- Guide a hand-moved shaft where it leaves a closed tube and enters an ultra-high-vacuum chamber.
- Shaft: stainless, ground to 7.9 mm. It slides up to 109 mm and turns without end.
- Datum: the floor of a round pocket in a stainless flange, on the shaft's axis. The pocket is 20 mm across and 4.1 mm deep, open towards the chamber. Its floor is solid from 15.8 mm diameter outwards; the tube, with a 10 mm bore, opens inside that.
- A fixed plate, 0.61 mm thick, lies over the pocket's mouth. Its window is a 20.4 mm circle cut by two straight sides 18 mm apart. The part must not turn with the shaft.
- The tube's only way to pump down is past this part.
- Load: the weight of shaft and rotor, about 0.1 kg. Other bearings take the magnets' side pull.
- Vacuum to 1e-11 mbar, baking at 200 °C, no grease.
- 300 a year.

The shaft has to run dry in vacuum and the part has to survive the bake, so I turn it from unfilled PEEK rod and mill the lobes and flats.

The disc is 19.9 mm across and 4 mm thick. PEEK outgrows the steel pocket by at least 31e-6 x 180 K x 19.9 mm = 0.11 mm in the bake, which takes up the play round the rim. The 8 mm bore leaves the shaft 0.1 mm, so that it stays free if the pocket then squeezes the disc.

Three 4.5 mm lobes, centred 4 mm from the axis, break the bore into three lands about 3.8 mm wide. They open about 3 x 9.1 = 27 mm² for gas; a plain bore would leave only 1.2 mm² round the shaft.

A 0.5 mm boss with flats 17.4 mm apart stands in the plate's window and stops the bearing turning. Beside the flats, the plate overlaps the disc by up to 0.95 mm and holds it in.

The model, in OpenSCAD:

```openscad
// Front bearing. Z points away from the chamber: z = 0 is the disc's chamber side,
// and its back, at z = 4, lies on the pocket's floor.

$fn = 96;

BEARING_D = 20;
BOSS_T = 0.5;
BEARING_T = 4;
BEARING_PLAY = 0.1;
BOSS_PLAY = 0.6;
LOBES = 3;
LOBE_D = 4.5;
LOBE_AT = 4;
RETAINER_GAP = 18;
BOSS_FLATS = RETAINER_GAP - BOSS_PLAY;
SHAFT_D = 8;
eps = 0.01;

module boss_profile() {
    intersection() {
        circle(d = BEARING_D - BEARING_PLAY);
        square([BEARING_D, BOSS_FLATS], center = true);
    }
}

module hole(d) {
    translate([0, 0, -BOSS_T - eps])
        cylinder(d = d, h = BOSS_T + BEARING_T + 2 * eps);
}

difference() {
    union() {
        cylinder(d = BEARING_D - BEARING_PLAY, h = BEARING_T);
        // a boss with two flats keys it in the retainer
        translate([0, 0, -BOSS_T])
            linear_extrude(BOSS_T + BEARING_T)
                boss_profile();
    }
    hole(SHAFT_D);
    // the tube pumps down through the lobes
    for (i = [0 : LOBES - 1])
        rotate([0, 0, 180 + i * 360 / LOBES])
            translate([LOBE_AT, 0, 0])
                hole(LOBE_D);
}
```
